A robot's hand swings on a hexagonal wrist shaft. On one side the shaft is fixed in the hand itself; this part supports the hand from the shaft's other end, by way of a crossbar.

- Shaft: hollow, 16.8 mm across flats, ending level with the part's outer face.
- Crossbar: 14 mm in diameter, parallel to the shaft and 85 mm from it, with an M6 thread in its end.
- A cable entry with a 21 mm flange screws into the hollow shaft and lies on the part's outer face.
- Wrist torque: 85 N m at peak, of which this side may see half.
- The part must not slide along the shaft, though no screw can go into the shaft's end.
- Rain and mud.
- 100 robots a year, one each.

Half the peak torque is 42.5 N m, which becomes 42.5 / 0.085 = 500 N at the crossbar. The bending moment falls steadily from shaft to crossbar, so the plate tapers with it: 18 mm radius round the shaft, 10 mm round the bar, joined by straight flanks.

I cut it by laser from 6 mm 7075. Just outside the hexagon the plate is 34 mm wide, and 500 N × 75 mm over 1,176 mm³ gives 32 MPa. The hard alloy is there for the hexagon's corners, where the pressure is far higher.

The hexagonal hole is 16.83 mm, a hand fit for retaining compound. That is only 0.03 mm over the shaft, and a laser strays by about 0.1 mm, so the laser cuts the hexagon 0.5 mm small and a broach brings it to size. The cable entry occupies the shaft's end, so an M3 set screw holds the plate instead. Its thread runs in from the plate's edge, through 9.6 mm of metal, and meets a flat of the hexagon squarely.

One M6 screw, in a 6.6 mm hole, ties the crossbar on.

The model, in build123d:

```python
"""Wrist plate."""

from math import acos, atan2, cos, degrees, hypot, pi, radians, sin, tan
from build123d import *

def polar(radius, angle, centre=(0, 0)):
    return centre[0] + radius * cos(radians(angle)), centre[1] + radius * sin(radians(angle))


def bolt_circle(d, count, start=0, centre=(0, 0)):
    return [polar(d / 2, start + 360 * k / count, centre) for k in range(count)]


def grid(us, vs):
    return [(u, v) for u in us for v in vs]


CLEAR = {3: 3.4, 4: 4.5, 5: 5.5, 6: 6.6, 8: 9}
HEX_SLIP = 16.83
HUB_X = 31
LINK_PLATE_T = 6
CROSSBAR_Z = -85
WRIST_LOCKS = grid((-HUB_X - LINK_PLATE_T / 2, HUB_X + 10), (0,))  # (x, z) of two set screws, x from the middle of the wrist joint: the first is this plate's, the second the hand's own
X, Y, Z = Vector(1, 0, 0), Vector(0, 1, 0), Vector(0, 0, 1)
AXES = {"x": X, "y": Y, "z": Z}
CUT = Mode.SUBTRACT


def point(axis, level, spot):
    """A sketch's (u, v) in space: (y, z) across x, (x, z) across y, (x, y) across z."""
    u, v = spot
    return Vector(*{"x": (level, u, v), "y": (u, level, v), "z": (u, v, level)}[axis])


def moved(spots, du=0, dv=0):
    return [(u + du, v + dv) for u, v in spots]


def rounded_path(corners, closed=True):
    """Lines through corners (u, v), with an arc at each corner (u, v, radius)."""
    spots, marks = [Vector(*c[:2]) for c in corners], []
    for k, (corner, here) in enumerate(zip(corners, spots)):
        if len(corner) == 2:
            marks.append([here])
            continue
        back, on = (spots[k - 1] - here).normalized(), (spots[(k + 1) % len(spots)] - here).normalized()
        half, r = acos(back.dot(on)) / 2, corner[2]
        marks.append([here + back * (r / tan(half)), here + (back + on).normalized() * (r / sin(half) - r), here + on * (r / tan(half))])
    edges = []
    for k, mark in enumerate(marks):
        if len(mark) == 3:
            edges.append(Edge.make_three_point_arc(*mark))
        following = marks[(k + 1) % len(marks)][0]
        if (closed or k + 1 < len(marks)) and (following - mark[-1]).length > 1e-6:
            edges.append(Edge.make_line(mark[-1], following))
    return Wire(edges)


def outline(*corners):
    return Face(rounded_path(corners))


def hexagon(flats, start=0):
    return outline(*bolt_circle(flats / cos(pi / 6), 6, start))


def wrapped(*circles):
    """The outline that a band takes round circles (u, v, radius), listed anticlockwise."""
    pairs = list(zip(circles, circles[1:] + circles[:1]))
    normals = [degrees(atan2(b[1] - a[1], b[0] - a[0]) - acos((a[2] - b[2]) / hypot(b[0] - a[0], b[1] - a[1]))) for a, b in pairs]
    edges = []
    for k, (a, b) in enumerate(pairs):
        start, sweep = normals[k - 1], (normals[k] - normals[k - 1]) % 360
        edges.append(Edge.make_three_point_arc(*[polar(a[2], start + sweep * f, a) for f in (0, 0.5, 1)]))
        edges.append(Edge.make_line(polar(a[2], normals[k], a), polar(b[2], normals[k], b)))
    return Face(Wire(edges))


def pad(sketches, axis, start, end, mode=Mode.ADD):
    """Extrudes one sketch or several along an axis, from one level to another."""
    across = point(axis, 0, (1, 0))
    plane = Plane(AXES[axis] * start, across, across.cross(point(axis, 0, (0, 1))))
    faces = sketches if isinstance(sketches, list) else [sketches]
    extrude([plane * face for face in faces], amount=end - start, dir=AXES[axis], mode=mode)


def section(corners):
    return Plane.XZ * outline(*[(d / 2, *rest) for d, *rest in corners])


def facing(side, level, spot=(0, 0)):
    """A place on the face that looks toward side ("+x", "-z", ...), with its z out of that face."""
    way = AXES[side[1]] * (1 if side[0] == "+" else -1)
    return Plane(point(side[1], level, spot), point(side[1], 0, (1, 0)), way).location


def sink(side, level, spots, *steps):
    """Cuts a hole of (diameter, depth) steps at each spot of a face."""
    corners = [(0, 0), *[(d, -depth) for d, depth in steps]]
    cutter = Solid.revolve(section(corners + [(0, -steps[-1][1])] * bool(steps[-1][0])), 360, Axis.Z)
    with Locations(*[facing(side, level, spot) for spot in spots]):
        add(cutter, mode=CUT)


def drilled(side, level, spots, d, depth):
    sink(side, level, spots, (d, 0), (d, depth))


with BuildPart() as plate:
    pad(wrapped((0, 0, 18), (0, CROSSBAR_Z, 10)), "x", 0, LINK_PLATE_T)
    pad(hexagon(HEX_SLIP, 30), "x", 0, LINK_PLATE_T, CUT)
    drilled("+x", LINK_PLATE_T, [(0, CROSSBAR_Z)], CLEAR[6], LINK_PLATE_T)
    drilled("-y", -18, moved(WRIST_LOCKS[:1], HUB_X + LINK_PLATE_T), 3, 10)

result = plate.part
```
